A hand crank on a dividing head is stopped at counted fractions of a turn by a needle that drops into a fixed plate. Design that plate. Datum: the crank's axis and the plate's back face.

- It needs circles of 37, 39, 41, 43, 47 and 49 equally spaced holes.
- The needle is 3.1 mm in diameter and enters 3.5 mm. The crank can set it anywhere from 23 to 51 mm radius.
- The plate fits a 19.95 mm pilot on an iron hub, with three M4 threads at 15.5 mm radius.
- The plate's front face must lie 5 mm from the hub. Two counting arms with 36 mm rings turn flat on it.
- The needle's side load reaches 100 N.
- The milling table lies 65 mm from the axis.
- Users change plates, so it must come off with a key.
- Oil and chips; 2,000 a year.

Accuracy here is hole position, so the plate is a plain disc: C45, turned, with all 256 holes drilled in one setting. The holes are 3.2 mm, a stock drill, which gives the needle 0.1 mm of clearance.

The circles start at 25.5 mm radius and step out by 3.9 mm to 45 mm, all within the crank's range. The lowest count goes innermost, where space is tightest. Its holes are 4.33 mm apart, leaving 1.1 mm of steel between them. The 95 mm outside diameter closes the last circle with a 0.9 mm rim and clears the table by 17.5 mm.

The counting arms sweep over the fixing screws, so these are countersunk flush. In 5 mm of plate the heads leave 2.75 mm beneath them. The 20 mm bore centres the plate on the pilot, and the screws only hold it. The holes are not hardened, so a worn plate is replaced.

Nobody tells 43 holes from 47 at a glance, and on a bare plate a user would have to count them. So the six counts stand on the front face, reading clockwise in order from the innermost circle outward. They are etched 0.1 mm deep, which raises no burr, so the arms still turn flat. The figures are 2 mm high, at 22 mm radius, in the blank band between the countersinks and the first circle, from 20 to 23.9 mm radius.

The part in build123d (millimetres):

```python
"""Hole plate. Z runs along the crank's axis, toward the crank; the plate's back face lies at z = 57, not at 0."""

from build123d import *

CUT = Mode.SUBTRACT
UP, DOWN = (Align.CENTER, Align.CENTER, Align.MIN), (Align.CENTER, Align.CENTER, Align.MAX)


def ring(radius, count, z, start=0):
    return [Rot(0, 0, start + 360 * k / count) * Pos(radius, 0, z) for k in range(count)]


TILT = 42
CRANK_ANGLE = 267
HUB_FACE = 57
PILOT_D = 20
PLATE_D, PLATE_T, PLATE_HOLE, PLATE_FIRST_R, PLATE_STEP = 95, 5, 3.2, 25.5, 3.9
CIRCLES_C = (37, 39, 41, 43, 47, 49)
PLATE_FACE = HUB_FACE + PLATE_T
PLATE_ROW = CRANK_ANGLE - TILT - 15 * 360 / CIRCLES_C[-1]
PLATE_SCREWS = ring(15.5, 3, PLATE_FACE, 107)
COUNT_R, COUNT_FONT, COUNT_DEEP = 22, 2.8, 0.1  # this font size gives figures 2 mm high


def steps(start, *lengths, mode=Mode.ADD):
    """Diameters along Z from start, each as (diameter, where it ends)."""
    for d, end in lengths:
        with Locations((0, 0, start)):
            Cylinder(d / 2, end - start, align=UP, mode=mode)
        start = end


def drilled(places, d, depth):
    with Locations(*places):
        Cylinder(d / 2, depth, align=DOWN, mode=CUT)
        Cylinder(d / 2, 0.5, align=UP, mode=CUT)


def lead_in(places, d, width):
    """A chamfer round the mouth of each hole."""
    with Locations(*places):
        Cone(d / 2, d / 2 + width, width, align=DOWN, mode=CUT)


def countersunk(places, depth):
    """Holes for ISO 10642 M4."""
    drilled(places, 4.5, depth)
    lead_in(places, 4.5, 2.25)


def plate_holes(circles):
    return [place for k, count in enumerate(circles) for place in ring(PLATE_FIRST_R + k * PLATE_STEP, count, PLATE_FACE, PLATE_ROW)]


circles = CIRCLES_C

with BuildPart() as plate:
    steps(HUB_FACE, (PLATE_D, PLATE_FACE))
    steps(HUB_FACE, (PILOT_D, PLATE_FACE), mode=CUT)
    drilled(plate_holes(circles), PLATE_HOLE, PLATE_T)
    countersunk(PLATE_SCREWS, PLATE_T)
    with BuildSketch(Plane.XY.offset(PLATE_FACE)):  # the etched hole counts, clockwise from the innermost circle's
        for place, count in zip(ring(COUNT_R, 30, 0, PLATE_ROW), reversed(circles)):
            with Locations(place * Rot(0, 0, -90)):
                Text(str(count), COUNT_FONT, align=(Align.CENTER, Align.CENTER))
    extrude(amount=-COUNT_DEEP, mode=CUT)

result = plate.part
```
